The front of a delivery robot's bin has a flap that drops open. Below it remains a low sill of 2 mm aluminium sheet, which needs backing.

Datum: the bin's centre line, heights from the bin's underside. The sill's inner face is flat out to x ±183 mm. The opening above it is 333 wide and starts at height 70. The hinge's pin is at height 73, and its leaf covers the inner face down to 57. The bin's floor is at 3.

When someone leans on the open flap, its straps push the hinge inward with up to 214 N. Goods slide against this area, so keep within 30 mm of the sill. It gets coated together with the bin. Fifty a year.

Alone, the sheet would have to hold the hinge as a wall 70 mm high, giving about 1.6 mm under 214 N even if its whole width worked. A stiff line close under the hinge shortens that wall.

I use 20 × 20 × 1.5 square tube in 6063-T6, sawn to 360 mm and welded to the inner face. That length passes the opening by 13 mm at each end, into full-height wall, and still lies on the flat part. Centred at height 43, its top is at 53: 4 mm below the hinge leaf, and 20 below the pin.

As a beam over its whole length it sees 214 × 360 / 4 = 19 N m on 637 mm³, or 30 MPa, and bends about half a millimetre. That leaves margin for metal softened by welding. The tube needs no holes; a plain cut and deburring are the whole job. Both ends stay open inside the bin, where hands and goods reach them, so their edges are broken inside and out before welding.

The part in FreeCAD (millimetres):

```python
"""Sill rail. It is drawn upright, from z = 0 about the tube's own axis; in the bin it lies across, with its middle on the centre line at height 43."""

import FreeCAD as App
import Part
from FreeCAD import Vector

TUBE, TUBE_WALL = 20, 1.5
SILL_RAIL_L = 360
length = SILL_RAIL_L

bore = TUBE - 2 * TUBE_WALL
outer = Part.makeBox(TUBE, TUBE, length, Vector(-TUBE / 2, -TUBE / 2, 0))
inner = Part.makeBox(bore, bore, length, Vector(-bore / 2, -bore / 2, 0))
tube = outer.cut(inner)

result = tube
Part.show(result)
```
